Please design the mount for the front swivel castor of a 54 kg floor sweeper. The castor is bought: it stands 70 mm from floor to mounting face, with a 56 mm square plate and M5 holes on a 42 mm square. Its wheel trails the swivel axis by 18 mm. It hangs under a flat 3 mm steel chassis floor whose underside is 122 mm above the ground. A battery sits on that floor, so treat its top as closed. The castor must be replaceable from below. Behind it, the roller housing starts 55 mm from the swivel axis. Allow for 600 N upwards at the wheel when it hits a sill, and 200 N sideways at the ground. Floors are dry and dusty. We need 400 a year.

The mount has to bridge 52 mm between castor and chassis and leave the nuts reachable. A channel bent from 3 mm mild steel does both. Its base takes the castor, its two legs are welded to the chassis, and its open front lets a spanner in. It is laser-cut with two bends, so it needs no tooling.

It is 72 mm wide outside and 60 mm long, and ends 30 mm behind the swivel axis. Four 5.5 mm holes take the castor's M5 screws.

The worst case for the base is 600 N with the wheel trailing 18 mm to one side. That side then carries 457 N over 13.5 mm from hole to leg. On the section left between the holes, 49 × 3 mm, that is 84 MPa. Sideways, each leg takes 100 N over at most 52 mm, which on 60 × 3 mm gives 58 MPa. Both are far below the steel's 235 MPa.

CAD program (FreeCAD, mm):

```python
"""Castor bracket. x runs to the rear and z up from the ground; the swivel axis stands at x = 226, y = 0."""

import FreeCAD as App
import Part
from FreeCAD import Vector

PLATE = 3
FLOOR_Z = 122
CASTOR_X = 226
CASTOR_H = 70
CASTOR_PLATE = 56
CASTOR_HOLES = 42


def trough(length, half, bottom, top, radius):
    """A block along x, centred on the swivel axis, with its two long bottom edges rounded."""
    box = Part.makeBox(length, 2 * half, top - bottom, Vector(CASTOR_X - length / 2, -half, bottom))
    edges = [e for e in box.Edges
             if abs(e.CenterOfMass.z - bottom) < 1e-6 and abs(abs(e.CenterOfMass.y) - half) < 1e-6]
    return box.makeFillet(radius, edges)


CASTOR_SCREWS = [(x * CASTOR_HOLES / 2, y * CASTOR_HOLES / 2) for x in (-1, 1) for y in (-1, 1)]

half = CASTOR_PLATE / 2 + 8
length = CASTOR_PLATE + 4

# The bent sheet has an inner radius of PLATE
outside = trough(length, half, CASTOR_H, FLOOR_Z, 2 * PLATE)
inside = trough(length + 2, half - PLATE, CASTOR_H + PLATE, FLOOR_Z + 1, PLATE)
holes = [Part.makeCylinder(5.5 / 2, PLATE + 2, Vector(CASTOR_X + x, y, CASTOR_H - 1)) for x, y in CASTOR_SCREWS]

result = outside.cut(inside).cut(Part.makeCompound(holes)).removeSplitter()
Part.show(result)
```
